This plate closes a drive box from below, 300 a year. From the swivel column's axis, x forward, the right half's walls stand on it with M5 threads at (-27, -96.5), (90, -96.5), (33, -63) and (90, -63). Cross plates have theirs at (±21, ±28), and the front one is dowelled at (21, ±14). A post 62 mm wide stands at x 124 to 147 with M5 at (135, ±18), and an M6 chain-tension screw at (54, -82) is turned from below. Side plates lie against it at y ±107, with M4 screws at x -15, 44 and 103. The left half repeats the walls, post, tension screw and side plate, turned 180° about the axis. The walls' feet are 35 mm above the floor, and 20 mm must stay free. The column's toe is 35 mm across at the height of those feet, and tapers by 3° a side over the 8 mm that it reaches below them. It tilts about an axis 40 mm above the feet and must stop at 3°, with up to 4.4 kN.

Between the walls' feet and the free 20 mm there is room for 15 mm. A 10 mm plate of 6061-T6 leaves 25 mm above the floor and is thick enough for M4 threads in its edges.

The plan is a Z with a tongue at each end for the posts. The two corners where no wall stands are left out, which saves weight. The blank is cut by laser, milled from both sides and black anodised.

The round window stops the rocking. At 3° the toe moves 40 x sin 3° = 2.1 mm, so the window is 39.1 mm across.

All M5 heads sink into counterbores from below, so nothing hangs into the free space. The two tension screws are the other way round: their heads stand in counterbores in the upper face, which take the chain's thrust, and a key reaches them through the hole. Two pressed dowels at x 21 locate the plate on the front cross plate; twelve M5 screws hold it to the walls and cross plates.

CAD program (CadQuery, mm):

```python
"""Bottom plate."""

from math import radians, tan
import cadquery as cq

PITCH = {3: 0.5, 4: 0.7, 5: 0.8, 6: 1, 8: 1.25}
CLEAR = {3: 3.4, 4: 4.5, 5: 5.5, 6: 6.6, 8: 9}
SINK = {4: (7.5, 4.4), 5: (9.5, 5.4), 6: (11, 6.5)}  # counterbores for ISO 4762: diameter, depth
THREAD_DEEP = {3: 7, 4: 10, 5: 13, 6: 14, 8: 16}
DOWEL_D = 5
DRILL_POINT = 140
PRESS = 0.02
PLATE_T = 10
BOX_Y = 115
BOTTOM_ARM_X, BOTTOM_ARM_R = 134, 14
INSIDE_R, CORNER_R = 5.5, 1
SIDE_T = 8
SIDE_BACK = -48
SIDE_Y = BOX_Y - SIDE_T
SIDE_LOW_X = (-15, 44, 103)
CROSS_X = 21
BEARING_SCREW_Y = 96.5
MOTOR_SCREW_Y = 63
BEARING_LOW_SCREW_X, MOTOR_LOW_SCREW_X = (-27, 90), (33, 90)  # clear of the bearings' seats
CROSS_LOW_SCREW_Y, BOTTOM_DOWEL_Y = 28, 14  # the front cross plate alone locates the bottom plate
CHAIN_Y = 82
SHOE_X = 54
POST_X = (124, 147)
POST_Y = 31
POST_LOW_SCREWS = [(135, -18), (135, 18)]
ROCK_WINDOW = 39.1


def both(points):
    """Points or corners of the right half, and those of the left."""
    return [*points, *((-x, -y, *rest) for x, y, *rest in points)]


BOTTOM_OUTLINE = both([(SIDE_BACK, -SIDE_Y, CORNER_R), (BOTTOM_ARM_X, -SIDE_Y, BOTTOM_ARM_R), (BOTTOM_ARM_X, -POST_Y, INSIDE_R),
                       (POST_X[1], -POST_Y, CORNER_R), (POST_X[1], POST_Y, CORNER_R), (-SIDE_BACK, POST_Y, INSIDE_R)])
BOTTOM_SCREWS = both([*((x, -BEARING_SCREW_Y) for x in BEARING_LOW_SCREW_X), *((x, -MOTOR_SCREW_Y) for x in MOTOR_LOW_SCREW_X), *((x, -CROSS_LOW_SCREW_Y) for x in (CROSS_X, -CROSS_X))])
BOTTOM_DOWELS = [(CROSS_X, s * BOTTOM_DOWEL_Y) for s in (-1, 1)]
TENSION_SCREWS = both([(SHOE_X, -CHAIN_Y)])
BOTTOM_EDGE_HOLES = [((s * x, -s * SIDE_Y, PLATE_T / 2), s, 4) for s in (1, -1) for x in SIDE_LOW_X]


def plate(corners, thickness):
    """A polygonal plate with a radius at each corner."""
    body = cq.Workplane("XY").polyline([(x, y) for x, y, _ in corners]).close().extrude(thickness)
    for x, y, r in corners:
        body = body.edges("|Z").edges(cq.selectors.NearestToPointSelector((x, y, thickness / 2))).fillet(r)
    return body


def thread_hole(mouth, way, d):
    """A blind tapped hole with its drill point, going along y (1) or against it (-1)."""
    core, full = round(d - PITCH[d], 1), THREAD_DEEP[d]
    deep = full + 3 * PITCH[d]  # how deep the drill's full diameter goes
    steps = [(0, 0), (d, 0), (d, full), (core, full), (core, deep), (0, deep + core / 2 / tan(radians(DRILL_POINT / 2)))]
    return (
        cq.Workplane(cq.Plane(origin=mouth, xDir=(way, 0, 0), normal=(0, 0, 1)))
        .polyline([(across / 2, y) for across, y in steps])
        .close()
        .revolve(360, (0, 0, 0), (0, 1, 0))
    )


low_screws = [*BOTTOM_SCREWS, *both(POST_LOW_SCREWS)]
low_sink_d, low_sink_deep = SINK[5]

bottom = (
    plate(BOTTOM_OUTLINE, PLATE_T)
    .copyWorkplane(cq.Workplane("XY", origin=(0, 0, PLATE_T)))
    .pushPoints([(0, 0)])
    .hole(ROCK_WINDOW)
    .pushPoints(low_screws)
    .hole(CLEAR[5])
    .pushPoints(TENSION_SCREWS)
    .cboreHole(CLEAR[6], *SINK[6])  # the head stands in it, and the key comes from below
    .pushPoints(BOTTOM_DOWELS)
    .hole(DOWEL_D - PRESS)
    .copyWorkplane(cq.Workplane("XY"))
    .pushPoints(low_screws)
    .circle(low_sink_d / 2)
    .cutBlind(low_sink_deep)
)
for mouth, way, d in BOTTOM_EDGE_HOLES:
    bottom = bottom.cut(thread_hole(mouth, way, d))

result = bottom
```
